- Houses the power receptacle on top of a servo motor and covers the leads below. Datum: centre of its footprint on the flat top; x runs rearward.
- Motor top: M4 threads at ±36 both ways. Lead opening at x = 13 with a 31 mm flange. Earth screw at x = 29.5, 13 to one side, 7.4 high, with a ring terminal 10 mm across.
- Receptacle: faces forward. Shank 36.06 across and 18 long, collar 44 across. Behind the collar, the shank has a 4.1 mm dimple for a set screw at 6 mm, on its underside, and an O-ring groove from 13 to 15 mm. Pins reach 22 mm in from the collar.
- Gasket: 2 mm rubber, 64 x 54, window 56 x 40, centred at x = 7.
- Highest point: 60 mm.
- Heavy cable on the plug; splash; over 100 °C.
- 4,000 a year.

A thin-walled box with a round mouth suits die casting in A380. It draws upward, with one slide for the front face and mouth.

The 44 mm collar sets the barrel: 49 mm across, its axis 24.5 mm above the foot. The foot is 83 mm square and 9 high, wide enough for the M4 screws at ±36, whose heads are sunk. Inside, the room runs from x = -21 to 35, so it clears the earth terminal and leaves space for the leads to bend behind the pins.

The mouth is bored to 36 mm, and the shank is pressed in with 0.06. A cable can tug at it, so an M4 set screw from below locks it. Once the hood is down, the motor's top keeps that screw from backing out.

The gasket lies in a recess 1.55 deep. The foot therefore meets metal, and the rubber is squeezed 22% however hard the screws are pulled. Pockets under the foot keep the walls even.

The model, in build123d:

```python
"""Power hood."""

import math
from build123d import *

DRAFT = 1.5
CLEAR = {3: 3.4, 4: 4.5, 5: 5.5, 6: 6.6, 8: 9, 10: 11}
HOOD_SIDE = 83
HOOD_FOOT = 9
HOOD_R = 24.5
HOOD_SCREWS = 72
HOOD_SINK = 8
HOOD_SEAT = 4.6
HOOD_FLAT, HOOD_FLAT_DEEP = (7, 32), 2
HOOD_ROOM = (-21, 35)
HOOD_ROOM_R = 19
GASKET = (64, 54)
GASKET_X = 7
GASKET_R = 3.5
GASKET_SEAT = 1.55
POWER_SHANK_D = 36
GRUB_Z = 6


def polar(r, angle):
    return r * math.cos(math.radians(angle)), r * math.sin(math.radians(angle))


def lean(height, angle=DRAFT):
    return height * math.tan(math.radians(angle))


def mirrored(points):
    return points + [(u, -v, *rest) for u, v, *rest in reversed(points)]


def outline(points, plane=Plane.XY):
    """A closed outline through (u, v) or (u, v, corner radius)."""
    with BuildSketch() as sketch:
        with BuildLine():
            Polyline(*[p[:2] for p in points], close=True)
        make_face()
        for u, v, radius in (p for p in points if len(p) == 3):
            fillet(sketch.vertices().sort_by_distance((u, v, 0))[0], radius)
    return plane * sketch.sketch


def half_section(points):
    """An outline of (radius, z) to revolve about z."""
    return outline(points, Plane.XZ)


def turned(points):
    with BuildPart() as part:
        revolve(half_section(points), Axis.Z)
    return part.part


def tube(inner_d, outer_d, z0, z1):
    return turned([(inner_d / 2, z0), (outer_d / 2, z0), (outer_d / 2, z1), (inner_d / 2, z1)])


def peg(d, z0, z1, draft=DRAFT):
    """A round boss or cored hole, d across at z0, that narrows toward z1."""
    return turned([(0, z0), (d / 2, z0), (d / 2 - lean(abs(z1 - z0), draft), z1), (0, z1)])


def cored_sink(d, mouth, seat):
    """A cast counterbore, d across at its seat."""
    return turned([(0, mouth), (d / 2 + lean(abs(seat - mouth), 3), mouth), (d / 2, seat, 0.5), (0, seat)])


SQUARE = [(-1, -1), (1, -1), (1, 1), (-1, 1)]
HOOD_HOLES = [(u * HOOD_SCREWS / 2, v * HOOD_SCREWS / 2) for u, v in SQUARE]


def arch(radius, base, plane):
    """A round top about the mouth's axis, on drafted sides that run down to base."""
    u, v = polar(radius, DRAFT)
    foot = u + lean(HOOD_R + v - base)
    with BuildSketch() as sketch:
        with BuildLine():
            Polyline((-u, HOOD_R + v), (-foot, base), (foot, base), (u, HOOD_R + v))
            ThreePointArc((u, HOOD_R + v), (0, HOOD_R + radius), (-u, HOOD_R + v))
        make_face()
    return plane * sketch.sketch


def hood_room():
    """Room for the leads"""
    half, high = HOOD_SIDE / 2, 2 * HOOD_R + 1
    with BuildPart() as room:
        extrude(arch(HOOD_ROOM_R, -1, Plane.YZ.offset(HOOD_ROOM[0])), HOOD_ROOM[1] - HOOD_ROOM[0], dir=(1, 0, 0))
        sides = outline([(HOOD_ROOM[0], -1), (HOOD_ROOM[1], -1), (HOOD_ROOM[1] - lean(high), high), (HOOD_ROOM[0] + lean(high), high)], Plane.XZ)
        extrude(sides, half, both=True, mode=Mode.INTERSECT)
        fillet([e for e in room.edges() if e.bounding_box().size.X < 2 and e.bounding_box().max.Z > 1 and e.center().X > 0], 3)
    return room.part


def hood_pockets():
    """Cored from below on both sides of the mouth's boss"""
    start, end = 3.5 - HOOD_SIDE / 2, GASKET_X - GASKET[0] / 2
    with BuildPart() as pockets:
        with BuildSketch():
            with Locations(mirrored([((start + end) / 2, HOOD_R - 10)])):
                RectangleRounded(end - start, 15, 2)
        extrude(amount=HOOD_R - 8, taper=3)
        with Locations(Plane.YZ.location * Pos(0, HOOD_R)):
            add(tube(0, POWER_SHANK_D + 6, -HOOD_SIDE, 0), mode=Mode.SUBTRACT)
    return pockets.part


def mouth_core():
    return peg(POWER_SHANK_D - 0.8, 0, HOOD_SIDE / 2 + HOOD_ROOM[0] + 2)


def hood_casting():
    """Die casting, drawn upward; one slide forms the front face and the mouth."""
    half, high = HOOD_SIDE / 2, 2 * HOOD_R + 1
    with BuildSketch() as section:
        add(arch(HOOD_R, 1, Plane.XY))
        add(outline([(-half, 0), (half, 0), (half - lean(HOOD_FOOT), HOOD_FOOT, 1.2), (-half + lean(HOOD_FOOT), HOOD_FOOT, 1.2)]))
        fillet([v for v in section.vertices() if abs(v.Y - HOOD_FOOT) < 0.01 and abs(v.X) < HOOD_R + 2], 1.2)
    with BuildPart() as hood:
        extrude(Plane.YZ.offset(-half) * section.sketch, HOOD_SIDE, dir=(1, 0, 0))
        split(bisect_by=Plane((half, 0, 0), z_dir=(1, 0, lean(1))), keep=Keep.BOTTOM)
        fillet([e for e in hood.edges() if e.bounding_box().size.X < 2 and e.bounding_box().max.Z > 1], 1)
        # flat for a label on one side
        flat = HOOD_R + lean(HOOD_R - HOOD_FOOT) - HOOD_FLAT_DEEP
        with BuildSketch(Plane.XY.offset(HOOD_FOOT)):
            with Locations((sum(HOOD_FLAT) / 2, flat + 4)):
                Rectangle(HOOD_FLAT[1] - HOOD_FLAT[0], 8)
        extrude(amount=high, taper=-DRAFT, mode=Mode.SUBTRACT)
        add(hood_room(), mode=Mode.SUBTRACT)
        with Locations(Plane.YZ.offset(-half).location * Pos(0, HOOD_R)):
            add(mouth_core(), mode=Mode.SUBTRACT)
        # underside: seat of the gasket and pockets under the ledges
        with BuildSketch():
            with Locations((GASKET_X, 0)):
                RectangleRounded(GASKET[0] + 1, GASKET[1] + 1, GASKET_R + 0.5)
        extrude(amount=GASKET_SEAT, taper=5, mode=Mode.SUBTRACT)
        with BuildSketch():
            with Locations((0, half - 7), (0, 7 - half)):
                SlotOverall(HOOD_SCREWS - 15, 7.5)
            with Locations(mirrored([(6.5 - half, HOOD_R - 1)])):
                SlotOverall(13, 7, rotation=90)
        extrude(amount=HOOD_FOOT - 3.5, taper=4, mode=Mode.SUBTRACT)
        fillet([e for e in hood.edges() if abs(e.center().Z - HOOD_FOOT + 3.5) < 0.01 and e.bounding_box().size.Z < 0.01], 1)
        add(hood_pockets(), mode=Mode.SUBTRACT)
        with Locations(HOOD_HOLES):
            add(cored_sink(HOOD_SINK, HOOD_FOOT, HOOD_SEAT), mode=Mode.SUBTRACT)
    return hood.part


half, r = HOOD_SIDE / 2, POWER_SHANK_D / 2
with BuildPart() as hood:
    add(hood_casting())
    with Locations(Plane.YZ.offset(-half).location * Pos(0, HOOD_R)):
        add(turned([(0, 0), (r + 0.5, 0), (r, 0.5), (r, half + HOOD_ROOM[0] + 2), (0, half + HOOD_ROOM[0] + 2)]), mode=Mode.SUBTRACT)
    with Locations(HOOD_HOLES):
        add(tube(0, CLEAR[4], -1, HOOD_FOOT), mode=Mode.SUBTRACT)
    with Locations((GRUB_Z - half, 0)):  # set screw of the receptacle, outside its O-ring; the housing keeps it from backing out
        add(tube(0, 4, 0, HOOD_R), mode=Mode.SUBTRACT)

result = hood.part
```
